This shaft carries a robot joint's torque, 7 N·m at peak either way, from a spring washer to the swinging arm, and lets the wires through. Positions are from the inner face of its main bearing, positive toward the arm.

- Bearing 10 × 19 × 5, at 0 to 5, loaded with 560 N.
- Arm: a square socket, 8 mm with 1.6 mm corners, from 5 to 11.6; pressed on.
- Washer: 6 mm bore, from −10 to −6, with three 2 mm pins on a 4.8 mm radius standing 1.8 out of its end at −6.
- Bush: 4 mm bore, −15.4 to −12.4.
- A 3 mm sensor magnet goes on the end at −15.6.

A wire bundle 2.1 mm thick comes in from the side between −4 and −0.5, 18° off square to one of the socket's flats (anticlockwise, seen from the arm), and leaves along the axis through the arm. It stands still while the shaft swings ±90°. The shaft slides in lengthwise with the wires already threaded, into a 14.2 mm hole that stays round its flange. Ninety a year.

The still wires decide the shape. For ±90° the side opening must span more than half a turn, so I cut a window 3.6 mm long that leaves only a bridge on the far side. It opens over about 210°. The shaft swells to a 13.2 mm flange there, which makes the bridge up to 4.9 mm deep. Window corners have 1 mm fillets, and the flange runs 0.3 mm past the window so that the bridge does not end in a sharp step. I estimate 560 MPa in it at 7 N·m against a yield of 750, to be tested; hence 42CrMo4.

A 6 mm bore leads from the window out through the square. The square is 8.03 mm for the press, with 1.8 mm corners, so that the flats carry the torque and the corners stay clear. The flange also takes the washer's three pins.

The shaft is turned, then milled. Bearing seat and 3.95 mm journal are ground. The magnet's seat is only 0.4 mm deep, so the steel draws off little of its field.

The part in FreeCAD (millimetres):

```python
"""Output shaft. Hollow, with a window toward +x for the wires and a square that drives the arm; the edges that the wires pass are rounded by hand and tumbled. z runs along the shaft toward the arm, and the main bearing's inner face is at z = 2.8."""

import math
import FreeCAD as App
import Part
from FreeCAD import Vector

EDGE, REAMER_END = 0.3, 0.7  # lead-in chamfer; room under a dowel
MAIN_BEARING = (10, 19, 5)
MAIN_BEARING_Y = 2.8
HUB_Y = MAIN_BEARING_Y + MAIN_BEARING[2]
SQUARE, SQUARE_R, SQUARE_Y = 8, 1.6, 14.4  # pressed; its flats stay in contact under 7 N m either way
PRESS = 0.03
BLOCK_Y = (-10.8, -4.4)
PLATE_Y = (-13.8, BLOCK_Y[0])
MAGNET_SEAT = (3.1, 0.4)
MAGNET_END = PLATE_Y[0] + 1
PLATE_BUSH = (4, 5.5, 3)
BEARING_FIT = 0.01
JOURNAL_D = PLATE_BUSH[0]
JOURNAL_PLAY = 0.05
WASHER_BORE, WASHER_PLAY, WASHER_SEAT_Y = 6, 0.03, -7.2  # the washer sits on the shaft and turns with it
WASHER_HUB_Y = -3.2
SPOKES = [0, 120, 240]
STOPS = [spoke + 60 for spoke in SPOKES]
SHAFT_END = SQUARE_Y - 0.2
SHAFT_CORNER = SQUARE_R + 0.2
FLANGE_D, SHOULDER_D, SHAFT_BORE, SHAFT_BORE_Y = 13.2, 12, 6, 1.8
FLANGE_END = MAIN_BEARING_Y - 0.2  # the flange runs on past the window, and slopes from here to the bearing's shoulder
WINDOW_Y, WINDOW_FLOOR, WINDOW_FILLET, WINDOW_TURN = (-1.3, 2.3), -1.7, 1, 18  # the square is turned back by WINDOW_TURN, so that the window faces the wires
WIRE_NOTCH_W, WIRE_NOTCH_FLOOR = 3, 3.6  # in the flange: the wires lie in it while the shaft goes in
TORQUE_PIN_SLIP_D = 2.02
TORQUE_PIN_OUT = 1.8
TORQUE_PIN_R = 4.8
TORQUE_PINS = [(TORQUE_PIN_R * math.cos(math.radians(a)), TORQUE_PIN_R * math.sin(math.radians(a))) for a in STOPS]
X, Y, Z = Vector(1, 0, 0), Vector(0, 1, 0), Vector(0, 0, 1)


def half_section(points):
    """The half section (r, z) of a turned piece."""
    corners = [Vector(r, 0, z) for r, z in points]
    return Part.Face(Part.makePolygon(corners + corners[:1]))


def bores(z, normal, points, d, depth):
    """Round holes that go into the face at z, down to depth."""
    return [Part.makeCylinder(d / 2, depth, Vector(x, y, z) - normal * depth, normal) for x, y in points]


def lead_in(z, normal, points, d):
    """The chamfer at the mouth of bores that take a bearing, pin or pilot."""
    return [Part.makeCone(d / 2 - EDGE, d / 2 + EDGE, 2 * EDGE, Vector(x, y, z) - normal * (2 * EDGE), normal) for x, y in points]


def dowel_holes(shape, z, normal, points, d, depth):
    return shape.cut(bores(z, normal, points, d, depth)).cut(lead_in(z, normal, points, d))


def round_step(d, z0, z1):
    return Part.makeCylinder(d / 2, z1 - z0, Vector(0, 0, z0))


def rounded_box(size, corner, radius, axis):
    """A box whose edges along axis are rounded."""
    box = Part.makeBox(*size, corner)
    edges = [e for e in box.Edges if (e.Vertexes[1].Point - e.Vertexes[0].Point).cross(axis).Length < 1e-6]
    return box.makeFillet(radius, edges)


def shaft_outline():
    journal, pilot, seat = (JOURNAL_D - JOURNAL_PLAY) / 2, (WASHER_BORE - WASHER_PLAY) / 2, (MAIN_BEARING[0] + BEARING_FIT) / 2
    return [(journal - 0.2, MAGNET_END), (journal, MAGNET_END + 0.2), (journal, WASHER_SEAT_Y - pilot + journal), (pilot, WASHER_SEAT_Y), (pilot, WASHER_HUB_Y),
            (FLANGE_D / 2, WASHER_HUB_Y), (FLANGE_D / 2, FLANGE_END), (SHOULDER_D / 2, MAIN_BEARING_Y), (seat, MAIN_BEARING_Y), (seat, SHAFT_END - 0.6), (seat - 0.6, SHAFT_END)]


def drive_square(z):
    side = SQUARE + PRESS
    square = rounded_box((side, side, SQUARE), Vector(-side / 2, -side / 2, z), SHAFT_CORNER, Z)
    return square.rotated(Vector(0, 0, 0), Z, -WINDOW_TURN)


part = half_section([(0, MAGNET_END), *shaft_outline(), (0, SHAFT_END)]).revolve(Vector(0, 0, 0), Z, 360)
part = part.cut(round_step(FLANGE_D, HUB_Y - 0.1, SHAFT_END).cut(drive_square(HUB_Y - 0.1)))
part = dowel_holes(part, SHAFT_END, Z, [(0, 0)], SHAFT_BORE, SHAFT_END - SHAFT_BORE_Y)
part = part.cut(round_step(MAGNET_SEAT[0], MAGNET_END, MAGNET_END + MAGNET_SEAT[1]))

window = rounded_box((FLANGE_D, 2 * FLANGE_D, WINDOW_Y[1] - WINDOW_Y[0]), Vector(WINDOW_FLOOR, -FLANGE_D, WINDOW_Y[0]), WINDOW_FILLET, Y)
part = part.cut(window)

wire_notch = rounded_box((FLANGE_D, WIRE_NOTCH_W, WINDOW_Y[0] - WASHER_HUB_Y), Vector(WIRE_NOTCH_FLOOR, -WIRE_NOTCH_W / 2, WASHER_HUB_Y), WINDOW_FILLET, Z)
part = part.cut(wire_notch)

part = dowel_holes(part, WASHER_HUB_Y, -Z, TORQUE_PINS, TORQUE_PIN_SLIP_D, TORQUE_PIN_OUT + REAMER_END)

result = part.removeSplitter()
Part.show(result)
```
